The left eye of a toy robot is a dark, domed lens inside a lit ring. It drops from the front into a round pocket of 22 mm diameter. The pocket's floor follows the curved face, about 2.3 mm below the ring's surface. On the eye's axis a 2.55 mm hole leads through the floor to a flat pad at the back. Measured forward from that pad, the ring's surface stands at 6.0 mm on the nose side, 0.5 mm on the ear side, 5.1 mm at the top and 2.8 mm at the bottom. A bar of the frame, 3.3 mm wide, enters the pocket from the upper outer side and ends near a point 3.7 mm outward and 5.7 mm up from the axis. The lens must withstand a 70 N pull and must not turn. 200,000 are needed a year.

No light passes through this lens, so it can be moulded in black ABS, which also softens cleanly for heat staking.

The front is part of a sphere of 30 mm radius. The surrounding face falls away toward the ear and the chin, so I turn the dome 13° outward and 6.5° down. Its edge then lies between about 0.1 and 1.3 mm below the ring all round and offers no grip. The back follows the pocket's curved floor, which keeps the thickness under 3 mm and limits sink marks.

A single 2.4 mm peg goes through the hole, and its end is staked to a head 4.3 mm across. At 70 N the peg carries 70/4.5 = 16 MPa, well within ABS. One round peg would let the lens spin, but the notch for the frame's bar, with 0.15 mm of play, stops that and also sets its position at assembly.

The model, in CadQuery:

```python
"""Lens left, placed in the robot: x to its left, y to its back, z up. The eye's axis lies at x = 17.4, z = 148.2, and the pad at y = -29.8.

The result shows the peg staked. For the mould, staked=False gives the straight peg, which stands 3.9 mm out of the pad.
"""

import math
import cadquery as cq


def sin(degrees):
    return math.sin(math.radians(degrees))


def cos(degrees):
    return math.cos(math.radians(degrees))


def tan(degrees):
    return math.tan(math.radians(degrees))


DRAFT = 0.6
STAKE_HEAD = (1.8, 0.5)
# z, half width, depth in front, depth behind, fullness
HEAD_ROWS = [(121, 24, 17.5, 16, 2.5), (125, 32, 24.5, 22, 2.6), (129, 37.3, 29.3, 26, 2.8), (135, 40.3, 33, 29.5, 2.9),
             (145, 41, 35.6, 32, 2.9), (157, 40, 36.3, 32.5, 2.9), (168, 38.2, 34.6, 31, 2.9), (175, 35.6, 31.3, 28, 2.7),
             (180, 31, 26.5, 23.5, 2.45), (184, 23.8, 20.3, 18, 2.25), (186.7, 15.5, 13.3, 12, 2.1), (188.1, 7, 6, 5.5, 2), (188.4, 1.5, 1.2, 1.2, 2)]
HEAD_WALL = 2.2
EYE_X = 17.4
EYE_Z = 148.2
LENS_D = 22
EYE_TAB = [(21.1, 153.9), (28.4, 161.9)]
EYE_TAB_WIDTH = 3.3
FRAME_BASE = -21.2
LENS_APEX, LENS_RADIUS, LENS_TURN, LENS_DIP = -35.2, 30, 13, 6.5
PEG_D = 2.4
PEG_PAD_Y = -29.8


def turned(profile):
    """A profile of (radius, y), revolved about the eye's axis."""
    plane = cq.Plane(origin=(EYE_X, 0, EYE_Z), xDir=(0.6, 0, 0.8), normal=(-0.8, 0, 0.6))
    return cq.Workplane(plane).polyline(profile).close().revolve(360, (0, 0, 0), (0, 1, 0))


def post(start, end, d, draft=0.0):
    """A round post, d across at start, narrowing by the draft angle."""
    return turned([(0, start), (d / 2, start), (d / 2 - abs(end - start) * tan(draft), end), (0, end)])


def arch(z, half, y, depth, n, lean):
    """Half a superellipse at height z, from half to -half on the line y; n is how full it is, and lean its draft at that line."""
    lean = min(lean * abs(depth), 0.4 * half)
    turns = [k * 180 / 240 for k in range(241)]
    rise = [sin(t) ** (2 / n) if 0 < t < 180 else 0 for t in turns]
    fine = [cq.Vector((half - lean * r) * math.copysign(abs(cos(t)) ** (2 / n), cos(t)), y + depth * r, z) for t, r in zip(turns, rise)]
    run = [0]
    for a, b in zip(fine, fine[1:]):
        run.append(run[-1] + (b - a).Length)
    points = [fine[0]]
    for k in range(1, 12):
        s = run[-1] * k / 12
        i = sum(r <= s for r in run) - 1
        points.append(fine[i] + (fine[i + 1] - fine[i]) * ((s - run[i]) / (run[i + 1] - run[i])))
    points.append(fine[-1])
    ways = [cq.Vector(-lean, way * depth, 0).normalized() * (run[-1] / 12) for way in (1, -1)]
    return cq.Edge.makeSpline(points, tangents=ways, parameters=list(range(13)), scale=False)


def evened(rows, grow, count):
    """Rows at even steps on curves through the given ones that never overshoot, moved outward by grow."""
    steps = [math.hypot(b[0] - a[0], max(abs(v - u) for u, v in zip(a[1:4], b[1:4]))) for a, b in zip(rows, rows[1:])]
    rates = [[(v - u) / h for u, v in zip(a, b)] for a, b, h in zip(rows, rows[1:], steps)]
    slopes = [rates[0], *([2 * p * q / (p + q) if p * q > 0 else 0 for p, q in zip(a, b)] for a, b in zip(rates, rates[1:])), rates[-1]]
    laid, out = [], []
    for i in range(count):
        s, k = i * sum(steps) / (count - 1), 0
        while k < len(steps) - 1 and s > steps[k]:
            s, k = s - steps[k], k + 1
        t, h = s / steps[k], steps[k]
        laid.append([(1 + 2 * t) * (1 - t) ** 2 * a + t * (1 - t) ** 2 * h * p + t * t * (3 - 2 * t) * b + t * t * (t - 1) * h * q
                     for a, b, p, q in zip(rows[k], rows[k + 1], slopes[k], slopes[k + 1])])
    for k, row in enumerate(laid):
        a, b = laid[max(k - 1, 0)], laid[min(k + 1, count - 1)]
        flare = [(b[i] - a[i]) / (b[0] - a[0]) for i in (1, 2, 3)]
        lift = -grow * math.sin(math.atan((2 * flare[0] + flare[1] + flare[2]) / 4))
        sizes = [row[i] + grow * math.hypot(1, s) + s * lift for i, s in zip((1, 2, 3), flare)]
        out.append((row[0] + lift, *sizes, row[4], min(math.hypot(1, flare[0]), 3)))
    return out


def head_skin(grow, count=20, draft=1.5):
    """The front half of the head as a smooth solid along z, which runs a little past y = 0."""
    wires, past = [], 1.6 - 0.15 * grow
    for z, half, front, _, n, steep in evened(HEAD_ROWS, grow, count):
        edge = arch(z, half, past, -front - past, n, steep * tan(draft))
        wires.append(cq.Wire.assembleEdges([edge, cq.Edge.makeLine(edge.endPoint(), edge.startPoint())]))
    return cq.Workplane(obj=cq.Solid.makeLoft(wires))


def stud(root, face, d, staked):
    """A stud through a wall that ends at face: as moulded, or with its end staked to a head of the same volume."""
    across, high = STAKE_HEAD
    if not staked:
        return post(root, face + across**2 * high * d, d)
    return turned([(0, root), (d / 2, root), (d / 2, face), (across * d / 2, face), (across * d / 2, face + high * d), (0, face + high * d)])


def eye_tab(grow, depth=20):
    """The tab beside the eye, drawn out to the front and narrowing by the draft angle."""
    (x0, z0), (x1, z1) = EYE_TAB
    length, width = math.dist(*EYE_TAB) + 2 * grow, EYE_TAB_WIDTH + 2 * grow
    narrowing = 2 * depth * tan(DRAFT)
    plane = cq.Plane(origin=((x0 + x1) / 2, FRAME_BASE, (z0 + z1) / 2), xDir=(x1 - x0, 0, z1 - z0), normal=(0, -1, 0))
    return (
        cq.Workplane(plane)
        .rect(length, width)
        .workplane(offset=depth)
        .rect(length - narrowing, width - narrowing)
        .loft(ruled=True)
    )


def make_lens_left(staked=True):
    inward = cq.Vector(-sin(LENS_TURN) * cos(LENS_DIP), cos(LENS_TURN) * cos(LENS_DIP), sin(LENS_DIP))
    centre = cq.Vector(EYE_X, LENS_APEX, EYE_Z) + inward * LENS_RADIUS
    return (
        cq.Workplane("XY", origin=centre.toTuple())
        .sphere(LENS_RADIUS)
        .intersect(post(FRAME_BASE, -40, LENS_D - 0.05, DRAFT))
        .cut(head_skin(-HEAD_WALL - 0.07), clean=False)
        .cut(eye_tab(0.15), clean=False)
        .union(stud(LENS_APEX + 2, PEG_PAD_Y, PEG_D, staked), clean=False)
    )


result = make_lens_left()
```
